The battery of a pallet truck, about 100 kg, stands on this part inside a welded steel box that rises and falls with the forks and takes knocks of up to 3 g. Taking x from the inner face of the box's front plate and z from the top edges of four 12 mm fork bars that run beneath at y = ±117 and ±268, the rear plate's face is at x = 271 and the side walls' inner faces are at y = ±368. The battery rests on two plastic strips along y at x = 72 and 227, each held by M5 screws at y = 0 and ±300, and is itself held by M8 screws from below at y = ±345 on the same two lines; 150 are needed a year.

The floor fills the box, 271 x 736 mm, so that it can be welded to all four walls and to the bars underneath. It is a plain rectangle, laser-cut from 8 mm S355 like the steel around it.

The battery barely loads it. At 3 g it weighs 2.9 kN, or 4 N per mm along the strips. Over the widest gap between bars, 222 mm, that bends the plate with 25 Nm, and 8 mm sees about 9 MPa. The thickness is there for the threads and the welds: it gives the strips' M5 screws 8 mm of thread, so they need no nuts underneath.

Six holes are tapped M5 for the strips. Four 9 mm holes pass the battery's screws, near the side walls and clear of the outer bars.

CAD program (build123d, mm):

```python
"""Box floor.

x = 0 is the front plate's outer face, so every x is 8 more than in the brief; z = 0 is the floor's top, 8 above the bars.
"""

import math
from build123d import *

SIDES = (-1, 1)  # near, far
CLEAR = {3: 3.4, 4: 4.5, 5: 5.5, 6: 6.6, 8: 9, 10: 11, 12: 13.5}
BOX_W = 748
BOX_SIDE_T, BOX_WALL_T = 6, 8
BOX_IN = BOX_W / 2 - BOX_SIDE_T
BULKHEAD_X = 279
SLIDE_XS = (80, 235)
SLIDE_SCREW_YS = (-300, 0, 300)
PACK_SCREW_Y = 345
PACK_SCREWS = [(x, s * PACK_SCREW_Y) for x in SLIDE_XS for s in SIDES]
SLIDE_SCREWS = [(x, y) for x in SLIDE_XS for y in SLIDE_SCREW_YS]


def rounded(corners, close=True):
    """A wire through corners (u, v); a corner (u, v, r) is rounded."""
    points, stops = [Vector(*c[:2]) for c in corners], []
    for k, corner in enumerate(corners):
        p = points[k]
        if len(corner) < 3:
            stops.append((p, None, p))
            continue
        a, b = (points[k - 1] - p).normalized(), (points[(k + 1) % len(points)] - p).normalized()
        half, r = math.acos(a.dot(b)) / 2, corner[2]
        stops.append((p + a * (r / math.tan(half)), p + (a + b).normalized() * (r / math.sin(half) - r), p + b * (r / math.tan(half))))
    edges = []
    for k, (start, middle, end) in enumerate(stops):
        if middle is not None:
            edges.append(Edge.make_three_point_arc(start, middle, end))
        following = stops[(k + 1) % len(stops)][0]
        if (close or k + 1 < len(stops)) and (following - end).length > 1e-6:
            edges.append(Edge.make_line(end, following))
    return Wire(edges)


class Outline(BaseSketchObject):
    """A polygon whose corners (u, v, r) are rounded."""

    def __init__(self, *corners, mode=Mode.ADD):
        super().__init__(Face(rounded(corners)), mode=mode)


class Holes(BaseSketchObject):
    """Round holes of one diameter."""

    def __init__(self, d, *centres):
        faces = [Face(Wire.make_circle(d / 2, Plane((*c, 0)))) for c in centres or [(0, 0)]]
        super().__init__(Compound(faces), mode=Mode.SUBTRACT)


with BuildPart() as part:
    with BuildSketch():
        Outline((BOX_WALL_T, -BOX_IN), (BULKHEAD_X, -BOX_IN), (BULKHEAD_X, BOX_IN), (BOX_WALL_T, BOX_IN))
        Holes(CLEAR[8], *PACK_SCREWS)
        Holes(5, *SLIDE_SCREWS)
    extrude(amount=-BOX_WALL_T)

result = part.part
```
